This upright is the fixed half of a heat press's height adjustment. It stands on a steel spine 60 mm wide, and a sleeve measuring 70.6 x 50.6 mm inside slides on it, the long side running front to back. Taking the centre of its foot as datum, a 12 mm thick nut plate of 66 x 46 mm sits on top at 232 mm. A hinge pin of 9.92 mm diameter, fixed in the sleeve, crosses from side to side 19 mm in front of the axis and 86 mm up at mid-setting, where the sleeve, 200 mm long, has its lower end 58 mm up. The sleeve must move 6 mm up and 6 mm down from there and no further. Pressing pulls the post upward with 3.4 kN, acting 341 mm in front of the axis. We need 2,000 a year.

Bending governs: 3.4 kN x 341 mm is 1.16 kN·m at the foot. A 70 x 50 x 4 mm tube in S235, deep side front to back, has a section modulus of about 16,000 mm³, which gives about 72 MPa. Its outside leaves 0.3 mm on each side for the sleeve to slide.

The hinge pin has to cross the post, so I let it set the limits of travel too. A 22 mm hole through both side walls gives the 9.92 mm pin 6 mm each way, and no separate stops are needed. The hole takes metal out near the front wall, but the moment there is already lower than at the foot, and the stress comes to about 80 MPa.

The tube is sawn square to 232 mm, drilled in one pass and welded at both ends. The sliding faces are masked from the powder coat and greased.

CAD program (FreeCAD, mm):

```python
"""Post. The hinge pin crosses it in a wide hole, which ends the sleeve's travel both ways."""

import FreeCAD as App
import Part
from FreeCAD import Vector

BORE = 10
BASE_H = 50
COLUMN_X = 341
POST = dict(w=70, h=50, wall=4, r=6)
POST_L = 232
LOWER = 6
RAISE = 6
HINGE = (322, 136)
POST_HOLE = (HINGE[0] - COLUMN_X, HINGE[1] - (BASE_H - (RAISE - LOWER) / 2))
POST_HOLE_D = BORE + RAISE + LOWER


def rounded_bar(length, w, h, r):
    bar = Part.makeBox(w, h, length, Vector(-w / 2, -h / 2, 0))
    upright = [e for e in bar.Edges if e.BoundBox.ZLength > length / 2]
    return bar.makeFillet(r, upright)


def box_tube(length, w, h, wall, r):
    outer = rounded_bar(length, w, h, r)
    inner = rounded_bar(length, w - 2 * wall, h - 2 * wall, r - wall)
    return outer.cut(inner)


pin_hole = Part.makeCylinder(
    POST_HOLE_D / 2,
    2 * POST["h"],
    Vector(POST_HOLE[0], -POST["h"], POST_HOLE[1]),
    Vector(0, 1, 0),
)

result = box_tube(POST_L, **POST).cut(pin_hole)
Part.show(result)
```
